This bracket swings round the end of a servo and carries the next link of a robot. Take x = 0 on the output axis and z = 0 on the servo's rear face.

Two horns of 20 mm diameter turn on that axis, with outer faces at z = 48 and z = -5. Each has four M2.5 threads on a 14 mm circle, on the x and y directions, and a centre screw with a head up to 6 mm across that must stay within reach of a screwdriver. Only the horn at z = 48 drives, with up to 1.77 N·m; the other runs free.

The servo ends at x = -10 and its cable grommet at x = -16.4; the cable has to turn out between grommet and bracket. The next link bolts on across the end, at most 35 mm from the axis, by four M2.5 screws on a 10 mm square. Joint thickness is limited to 22 mm. Volume is 50,000 a year, for indoor use.

A U of sheet reaches both horns in one piece, and at this volume a progressive die pierces, bends and cuts it off. 5052-H32 bends well; the inner radius is 2 mm, one thickness. The arms are 53 mm apart inside and 20 mm wide, with round ends that follow the horns.

Only one arm drives, so the web is twisted between that arm and the next link. At the web's 6 mm middle hole 14 mm of width remain, and the torque crosses it if the link sits to the far side: 3.3 × 1770 / (14 × 2²) = 104 MPa, against a shear yield of about 110 MPa, which is a thin margin. Sheet of 1.5 mm would reach 180 MPa.

The web's outer face is 28 mm from the axis, which leaves 9.6 mm beyond the grommet for the cable. It has four rows of 2.7 mm holes on the 10 mm grid, so the link can also sit 10 mm to either side. An 8 mm hole in each arm lets the centre screw's head and the driver through.

The model, in CadQuery:

```python
"""Long bracket."""

import cadquery as cq

HORN_PCD = 14
HORN_FIX = [(HORN_PCD / 2, 0), (0, HORN_PCD / 2), (-HORN_PCD / 2, 0), (0, -HORN_PCD / 2)]
DRIVEN_FACE = 48
IDLER_FACE = -5
SHEET, BRACKET_W = 2, 20
BEND_R = 2  # one thickness
LONG_REACH = 28
ARM_HOLE_D, WEB_HOLE_D, LINK_HOLE_D = 8, 6, 2.7
WEB_PITCH = 10
LONG_WEB_ROWS = 4


def channel(web_x, tip_x, low, high):
    """A U of sheet: the outer face of the web at web_x, the inner faces of the arms at z = low and high."""

    def block(x, bottom, top, radius):
        return (
            cq.Workplane("XZ", origin=((x + tip_x) / 2, 0, (bottom + top) / 2))
            .rect(tip_x - x, top - bottom)
            .extrude(BRACKET_W / 2, both=True)
            .edges("|Y and <X")
            .fillet(radius)
        )

    outer = block(web_x, low - SHEET, high + SHEET, BEND_R + SHEET)
    return outer.cut(block(web_x + SHEET, low, high, BEND_R))


def web_holes(x, middle, rows):
    """The pattern by which one joint is screwed to the next."""
    return (
        cq.Workplane("YZ", origin=(x, 0, middle))
        .circle(WEB_HOLE_D / 2)
        .rarray(WEB_PITCH, WEB_PITCH, 2, rows)
        .circle(LINK_HOLE_D / 2)
    )


bracket = channel(-LONG_REACH, 0, IDLER_FACE, DRIVEN_FACE)
for z in (IDLER_FACE - SHEET, DRIVEN_FACE):
    arm_end = cq.Workplane("XY", origin=(0, 0, z)).circle(BRACKET_W / 2).extrude(SHEET)
    arm_holes = (
        cq.Workplane("XY", origin=(0, 0, z))
        .circle(ARM_HOLE_D / 2)
        .pushPoints(HORN_FIX)
        .circle(LINK_HOLE_D / 2)
        .extrude(SHEET)
    )
    bracket = bracket.union(arm_end).cut(arm_holes)

result = bracket.cut(
    web_holes(-LONG_REACH, (IDLER_FACE + DRIVEN_FACE) / 2, LONG_WEB_ROWS).extrude(SHEET)
)
```
